- The upright between base and head of a dough mixer. It carries the head and houses the motor.
- Datum: the bowl's axis, and the top of the base's deck. The head's underside is 500 mm up.
- In front, the bowl's rim turns at 298 mm radius.
- Inside hangs a motor of 216 mm diameter, its axis 112 mm right of centre and 479 to 519 mm behind the datum, depending on belt tension. It goes in from the rear and can be moved 35 mm towards the middle on its way.
- Rear cover: 436 × 484 mm, 1.5 mm thick, M4 screws with 3.1 mm heads at 204 mm either side of centre, 35, 250 and 465 mm up.
- Base and head end 640 mm behind the datum; nothing may stand out beyond them.
- Load: 800 N on the hook, 163 mm above the deck, passed down through the head.
- Flour dust; 500 a year.

Everything here depends on what fits inside, so I start with the motor. It reaches 220 mm to the right and 627 mm back. A channel 460 mm wide, from 330 to 630 mm behind the bowl's axis, leaves it 6 mm at the side and 3 mm at the cover. The front face clears the rim by 32 mm, and the cover's screw heads end 5 mm short of the 640 mm line.

It is one sheet of 4 mm S235, laser-cut, folded four times at 8 mm inside radius, and welded into the frame. Flanges 40 mm wide turn in at the back and take the six M4 threads. The 380 mm between them lets the motor in once it is moved over.

Bending is slight: pushed fore and aft, 800 N × 337 mm = 270 N m at the top, on two sides worth 2 × 4 × 300² / 6 = 120,000 mm³, gives about 2 MPa.

The part in CadQuery (millimetres):

```python
"""Column. Heights run from the floor, so the top of the deck is at 290; x and y run from the bowl's axis."""

import cadquery as cq

WALL = 4
BEND_R = 8
BACK_Y, RETURN = 640, 40  # depth, and the flanges that turn in at the back
DECK_Z = 290
COLUMN_HALF, COLUMN_FRONT, COLUMN_BACK = 230, 330, BACK_Y - 10
HEAD_Z = 790
REAR_SCREWS = [(x, z) for x in (-204, 204) for z in (-215, 0, 215)]


def plan(half, front, back=BACK_Y, inset=0):
    """Outline of the column, raised to its full height."""
    return (
        cq.Workplane("XY", origin=(0, (front + back) / 2, DECK_Z))
        .rect(2 * (half - inset), back - front - 2 * inset)
        .extrude(HEAD_Z - DECK_Z)
        .edges("|Z")
        .fillet(BEND_R + WALL - inset)
    )


opening = (
    cq.Workplane("XY", origin=(0, COLUMN_BACK, DECK_Z))
    .rect(2 * (COLUMN_HALF - RETURN), 4 * WALL)
    .extrude(HEAD_Z - DECK_Z)
)

column = (
    plan(COLUMN_HALF, COLUMN_FRONT, COLUMN_BACK)
    .cut(plan(COLUMN_HALF, COLUMN_FRONT, COLUMN_BACK, WALL))
    .cut(opening)
)

screw_holes = (
    cq.Workplane("XZ", origin=(0, COLUMN_BACK, (DECK_Z + HEAD_Z) / 2))
    .pushPoints(REAR_SCREWS)
    .circle(4 / 2)
    .extrude(WALL)
)

result = column.cut(screw_holes)
```
